Design the wheel that carries a 3.9-tonne crawler on the inside of its rubber track. A machine has eight, so 160 are needed a year.

Measured from the track's middle line and the wheel's axis:

- The track's inner face runs 88 mm below the axis.
- Two rows of guide horns stand on that face, 30 mm high. They reach from 22 to 50 mm either side of the middle.
- The wheel turns on two roller bearings, 35 × 72 × 17, whose inboard faces are 58 mm from the middle. Their outer rings turn with the wheel.
- Outside each bearing, after a 2 mm gap, sits a 45 × 72 × 10 shaft seal.
- The frame leaves 103 mm either side of the middle. Neighbouring wheels are 214 mm away.
- On a kerb one wheel may carry 20 kN. Top speed is 2.5 m/s, in mud, grit and water.

The wheel is a thick, stepped body that takes knocks and abrasion, so it is sand-cast in ductile iron. Only the treads and bearing seats are turned.

Two treads of 176 mm diameter run from 56 to 100 mm either side of the middle. They pass outside the horns with 6 mm to spare, and so keep the track from walking off. Between them the body narrows to 104 mm in diameter, which leaves the same 6 mm over the horns' tips. Its wall there is still 21 mm thick.

Bearing and seal share one 72 mm bore at each end, turned 0.03 mm under size because the outer ring turns under load and would creep in a loose seat. A shoulder 58 mm from the middle locates each bearing.

The end faces are dished 12 mm deep, so the seals sit well inside the rims, away from passing stones. The wheel leaves 38 mm to its neighbour.

The part in CadQuery (millimetres):

```python
"""Roller."""

import cadquery as cq

HORN = 30
ROLLER_R = 88
WHEEL_HALF = 100
TREAD_FROM = 56
BEARING = (35, 72, 17)
BEARING_Z = 58
BEARING_PRESS = 0.03


def both_ends(half):
    """A whole turned profile from its half at +z."""
    return half + [(r, -z) for r, z in reversed(half)]


def wheel_profile(r):
    """Two treads that straddle the track's horns, and a bearing seat at each end."""
    seat, dish, waist = (BEARING[1] - BEARING_PRESS) / 2, WHEEL_HALF - 12, min(r - HORN - 6, 66)
    half = [(waist, TREAD_FROM), (r, TREAD_FROM), (r, WHEEL_HALF - 3), (r - 3, WHEEL_HALF), (r - 16, WHEEL_HALF), (r - 28, dish), (seat + 1, dish),
            (seat, dish - 1), (seat, BEARING_Z), (seat - 5, BEARING_Z)]
    return both_ends(half)


profile = wheel_profile(ROLLER_R)
waist = profile[0][0]

result = (
    cq.Workplane("XZ")
    .polyline(profile)
    .close()
    .revolve(360, (0, 0, 0), (0, 1, 0))
    .edges()
    .filter(lambda e: e.geomType() == "CIRCLE" and abs(e.radius() - waist) < 0.001)
    .fillet(5)
)
```
